Close an opening in the drone's belly and carry the pusher motor's controller there, with its heat sink in the outside air.

Datum: the belly's lowest line at the opening's middle. The opening is 130 mm long and about 118 mm wide at its middle. Its upper edge lies 15 to 17 mm above the lowest line, and the belly there rises 7° toward the tail. The hull's wall is 1.2 mm, and the panel is bonded to it.

The controller is 44 x 86 x 22 mm and weighs 150 g. Its heat sink is the lower face, which follows the belly's slope. The middle of that face lies 0.9 mm below the datum, so it stands 1 to 2.5 mm proud of the skin. At each end an ear 10 mm wide reaches 9 mm out, 3 to 5 mm above that face, with a hole for a 2.9 mm screw 48 mm from the middle. Dealers must be able to change it from outside. It carries up to 71 A, in rain, at up to 3 g. We need 120 a year.

Changing the controller from outside means that it goes in from below and its screws point up. So the panel has a frame with a 45 x 87 mm opening, 0.5 mm clear all round, and a groove at each end for the ears. The screws have 9 mm of nylon above the ears, in 2.3 mm pilot holes. At 3 g the controller pulls with only 0.15 x 9.81 x 3 = 4.4 N.

Skin, frame and lap in one piece, on a curved belly, suit sintered PA12. The skin is 1.2 mm thick, like the hull. Toward the edge it thickens to 2.8 mm, and an 8 mm lap goes on under the hull's rim, 1.4 mm below the outer face. That gives the bond an overlap and leaves the outside flush for filler and paint.

The frame's long walls are 2 mm. Its ends are 10.5 mm, since the screws sit there.

Left open, the 0.5 mm gap round the controller would lead rain straight into the fuselage, and so would the screws' holes in the ears. So the screws go in with neutral-cure silicone under their heads, and then the gap round the controller and its ears is filled with it from outside, clear of the heat sink's fins. A knife opens it again when the controller is changed.

The model, in build123d:

```python
"""Cooler panel. It holds the pusher's controller with its heat sink in the air stream.

Drawn in its place in the aircraft: x to the left, y aft, z up. The brief's datum lies at (0, 270, 213.4).
"""

import math
from bisect import bisect
from build123d import *

GLUE = 0.1  # bond line
SEAM = 0.4  # half of the gap round a hatch; this panel has none
BODY_ROWS = [  # y, half width, bottom, top, widest line, fullness above, fullness below
    (-644, 5, 296, 306, 301, 2, 2), (-642, 15, 287, 316, 301, 2, 2), (-635, 29, 275, 331, 302, 2, 2),
    (-617, 49, 258, 354, 305, 2, 2), (-580, 70, 239, 382, 311, 2.1, 2.1), (-520, 90, 222, 415, 320, 2.1, 2.2),
    (-440, 106, 208, 442, 330, 2.2, 2.3), (-340, 116, 199, 462, 341, 2.3, 2.4), (-200, 120, 194, 474, 348, 2.5, 2.6),
    (-60, 118, 195, 473, 351, 2.7, 2.6), (80, 113, 198, 459, 352, 2.8, 2.6), (240, 99, 210, 435, 348, 3, 2.6),
    (400, 82, 231, 417, 338, 2.7, 2.4), (560, 68, 252, 399, 330, 2.4, 2.2), (720, 59, 270, 391, 332, 2.3, 2.2),
    (880, 54, 285, 389, 339, 2.5, 2.3), (1064, 50, 304, 389, 347, 3, 2.8)]
WALL, REBATE, LEDGE = 1.2, 1.4, 2.8  # depths under the outer face
NOSE_Y = BODY_ROWS[0][0]
LAP = 8
COOLER_SIDE = [(205, 222, 12), (335, 238, 12), (335, 170, 0), (205, 170, 0)]
LEDGE_OUT = 5
PUSH_ESC = (44, 86, 22)
ESC_EAR = 5
PUSH_ESC_AT = Pos(0, 270, 212.5) * Rot(7, 0, 0)
PILOT = {2.2: 1.7, 2.9: 2.3}  # for thread-forming screws


def steps(first, last, count):
    return [first + (last - first) * k / count for k in range(count + 1)]


def between(rows, at):
    """The row at that station, on a fair curve through the given rows."""
    def slope(j, i):
        spans = [(rows[m + 1][0] - rows[m][0], rows[m + 1][i] - rows[m][i]) for m in (j - 1, j) if 0 <= m < len(rows) - 1]
        if spans[0][1] * spans[-1][1] <= 0:
            return 0
        return sum(rise / run ** 2 for run, rise in spans) / sum(1 / run for run, _ in spans)

    k = min(max(bisect([r[0] for r in rows], at) - 1, 0), len(rows) - 2)
    a, b = rows[k], rows[k + 1]
    h = b[0] - a[0]
    t = (at - a[0]) / h
    return [(1 + 2 * t) * (1 - t) ** 2 * a[i] + t * t * (3 - 2 * t) * b[i] + h * t * (1 - t) * ((1 - t) * slope(k, i) - t * slope(k + 1, i)) for i in range(1, len(a))]


def block(x0, x1, y0, y1, z0, z1):
    return Solid.make_box(x1 - x0, y1 - y0, z1 - z0, Plane((x0, y0, z0)))


def rod(d, a, b):
    a, b = Vector(a), Vector(b)
    return Solid.make_cylinder(d / 2, (b - a).length, Plane(a, z_dir=b - a))


def post(d, x, y, z0, z1):
    return rod(d, (x, y, z0), (x, y, z1))


def outline(corners, grow=0):
    with BuildSketch() as sketch:
        Polygon(*[c[:2] for c in corners], align=None)
        for x, y, radius in corners:
            if radius:
                fillet(sketch.vertices().sort_by_distance((x, y, 0))[0], radius)
        if grow:
            offset(amount=grow, kind=Kind.INTERSECTION)
    return sketch.face()


def prism(face, start, end, plane=Plane.XY):
    return Solid.extrude(plane.offset(start) * face, plane.z_dir * (end - start))


def hull_point(rows, y, angle):
    half, bottom, top, mid, above, below = between(rows, y)
    c, s = math.cos(math.radians(angle)), math.sin(math.radians(angle))
    high, n = (top - mid, above) if s > 0 else (mid - bottom, below)
    r = (abs(c) ** n + abs(s) ** n) ** (-1 / n)
    return Vector(half * r * c, y, mid + high * r * s)


def hull_normal(rows, y, angle):
    along = hull_point(rows, y + 0.1, angle) - hull_point(rows, y - 0.1, angle)
    return along.cross(hull_point(rows, y, angle + 0.1) - hull_point(rows, y, angle - 0.1)).normalized()


def hull_inside(rows, y, angle, inset):
    n = hull_normal(rows, y, angle)
    return hull_point(rows, y, angle) - Vector(n.X, 0, n.Z) * (inset / (1 - n.Y ** 2))


def hull_section(rows, y, inset=0):
    """The outline across y, so deep under the outer face."""
    edges = []
    for start in (0, 180):
        points = [hull_inside(rows, y, a, inset) for a in steps(start, start + 180, 12)]
        rise = Vector(0, 0, (points[6].Z - points[0].Z) * math.pi / 12)
        edges.append(Edge.make_spline(points, [rise, -rise], parameters=list(range(13)), scale=False))
    return Wire(edges)


def hull(rows, stations, inset=0):
    return Solid.make_loft([hull_section(rows, y, inset) for y in stations])


def body(y0, y1, inset=0):
    """A length of the fuselage; its sections crowd toward the nose."""
    roots = steps(math.sqrt(y0 - NOSE_Y), math.sqrt(y1 - NOSE_Y), 30 if y0 < -600 else min(round((y1 - y0) / 18) + 1, 22))
    return hull(BODY_ROWS, [NOSE_Y + r * r for r in roots], inset)


SIDES = (1, -1)


def side_prism(corners, grow):
    return prism(outline(corners, grow), -150, 150, Plane.YZ)


def panel(corners, y0, y1, hatch=lambda grow: [], ledge=LEDGE_OUT):
    """What fills a cut-out of the hull, with a lap under the hull's rim and a ledge under its hatch, if it has one; and the room inside it."""
    outside = (body(y0, y1) & side_prism(corners, -2 * GLUE)) - hatch(SEAM) + (body(y0, y1, REBATE) & side_prism(corners, LAP))
    return outside, (body(y0 - 2, y1 + 2, WALL) & side_prism(corners, -5)) - hatch(ledge) + body(y0 - 1, y1 + 1, LEDGE)


def esc_seat(size):
    """The frame round a motor controller whose heat sink lies in the skin, and what is cut from it."""
    w, l, h = size
    ears = [(0, s * (l / 2 + ESC_EAR)) for s in SIDES]
    cuts = [block(-w / 2 - 0.5, w / 2 + 0.5, -l / 2 - 0.5, l / 2 + 0.5, -8, h), block(-5.5, 5.5, -l / 2 - 9.5, l / 2 + 9.5, -8, 5)]
    return block(-w / 2 - 2.5, w / 2 + 2.5, -l / 2 - 11, l / 2 + 11, -8, 14), cuts + [post(PILOT[2.9], x, y, 0, 15) for x, y in ears]


outside, room = panel(COOLER_SIDE, COOLER_SIDE[0][0] - 20, COOLER_SIDE[1][0] + 20)
frame, cuts = esc_seat(PUSH_ESC)  # the gap round the controller is filled with silicone once it is screwed in
with BuildPart() as part:
    add(outside)
    add([room - PUSH_ESC_AT * frame, *[PUSH_ESC_AT * cut for cut in cuts]], mode=Mode.SUBTRACT)

result = part.part
```
